We need the tray that closes an induction cooktop from below and carries its two power units. Datum: middle of the width, front face of the range's frame, top of the glass; depths are downward.

- Power units: 270 × 260 × 42 mm, 2.4 kg each, centred 170 mm either side and 330 mm back. Their ears are fixed 145 mm either side of each centre. They draw air from below, about 50 mm in front of their middles.
- The coil plate's underside is 24 mm down. Its side flanges, 686 mm apart outside, stand on the tray's floor against the side walls, and the rails' 4.2 mm tapping screws pass through the tray and bite in them. Wiring below the tray starts 120 mm down.
- The warm air must leave at the back, into a duct that starts 588.5 mm back and is open down to 63 mm.
- The glass rests on 2 mm tape, whose underside is 6 mm down, at front and rear.
- Side rails, 688 mm apart inside, are screwed on 36 mm down, at 103 and 503 mm back.
- The frame is 1.5 mm thick, with 5.5 mm locating holes 250 mm either side, 31 mm down.

3,000 a year. Cables must pass through the floor.

It is a dry, light duty, so the tray is 1 mm galvanised steel, cut and folded with open corners. It fills the 688 mm between the rails and runs from 4 to 588 mm back, just short of the duct.

The floor's upper face is 72 mm down. Units 42 mm high then end 6 mm below the coil plate. One thing doesn't fit yet: the bends between floor and side walls have an inside radius of 1 mm, and the coil plate's square-edged flanges would ride up on them. The flanges' lower outer edges must be chamfered by 1 mm to stand on the floor. The front and rear walls turn inward in 20 mm lips, 6 mm down, which carry the taped edges of the glass.

Under each power unit are seven slots of 90 × 8 mm, centred 50 mm in front of its middle, where it draws air. Sixteen slots of 60 × 8 mm in the rear wall let the air out, all above the duct's floor.

Two M5 studs in the front wall slip into the frame's holes, so the front needs no screws from above. Three 25 mm holes take cable grommets.

The part in CadQuery (millimetres):

```python
"""Cooktop box. Heights (z) are upward from the kitchen floor; the top of the glass is at 911."""

import cadquery as cq

SHEET = 1
BEND = 1
PILOT, CLEAR = 3.2, 4.8  # holes for 4.2 tapping screws
SIDE_TOP = 904
BOX_X = 344
BOX_Y = (4, 588)
BOX_Z = 838
RAIL_Y = (2, 604)
GENERATOR = (270, 260, 42)

EARTH = (-130, 560)
GENERATORS = [(170, 330), (-170, 330)]
GROMMETS = [(60, 545), (-60, 545), (0, 66)]
STUDS = [(250, 880), (-250, 880)]


def block(x, y, z):
    """A block between two limits on each axis."""
    return cq.Workplane("XY", origin=(x[0], y[0], z[0])).box(
        x[1] - x[0], y[1] - y[0], z[1] - z[0], centered=False
    )


(front, rear), top, gap = BOX_Y, SIDE_TOP + SHEET, 3 * SHEET
inside, outside = BEND * SHEET, BEND * SHEET + SHEET  # bend radii

# front, floor and rear, with flanges turned in at the top
span = (gap - BOX_X, BOX_X - gap)
box = (
    block(span, (front, rear), (BOX_Z, top))
    .edges("|X").fillet(outside)
    .cut(
        block(span, (front + SHEET, rear - SHEET), (BOX_Z + SHEET, top - SHEET))
        .edges("|X").fillet(inside)
    )
    .cut(block(span, (front + 20, rear - 20), (top - 5, top + 5)))
)

# floor and sides
span = (front + gap, rear - gap)
sides = (
    block((-BOX_X, BOX_X), span, (BOX_Z, top - 10))
    .edges("|Y and <Z").fillet(outside)
    .cut(
        block((SHEET - BOX_X, BOX_X - SHEET), span, (BOX_Z + SHEET, top - 10))
        .edges("|Y and <Z").fillet(inside)
    )
)
box = box.union(sides)

for x, y in GENERATORS:  # air comes in under the generators and leaves at the back
    box = box.cut(
        cq.Workplane("XY", origin=(x, y - 50, BOX_Z + SHEET))
        .rarray(16, 1, 7, 1)
        .slot2D(90, 8, 90)
        .extrude(4, both=True)
    )
box = box.cut(
    cq.Workplane("XZ", origin=(0, rear, 865))
    .rarray(75, 16, 8, 2)
    .slot2D(60, 8)
    .extrude(4, both=True)
)

# rails
box = box.cut(
    cq.Workplane("YZ")
    .pushPoints([(sum(RAIL_Y) / 2 + y, 875) for y in (-200, 200)])
    .circle(CLEAR / 2)
    .extrude(BOX_X + SHEET, both=True)
)

# generators, earth and grommets
pitch = GENERATOR[0] + 20
floor_holes = [
    (PILOT, [(x + side * pitch / 2, y) for x, y in GENERATORS for side in (-1, 1)]),
    (5, [EARTH]),
    (25, GROMMETS),
]
for d, points in floor_holes:
    box = box.cut(
        cq.Workplane("XY", origin=(0, 0, BOX_Z))
        .pushPoints(points)
        .circle(d / 2)
        .extrude(5, both=True)
    )

# studs
box = box.cut(
    cq.Workplane("XZ", origin=(0, front, 0))
    .pushPoints(STUDS)
    .circle(5 / 2)
    .extrude(5, both=True)
)

result = box
```
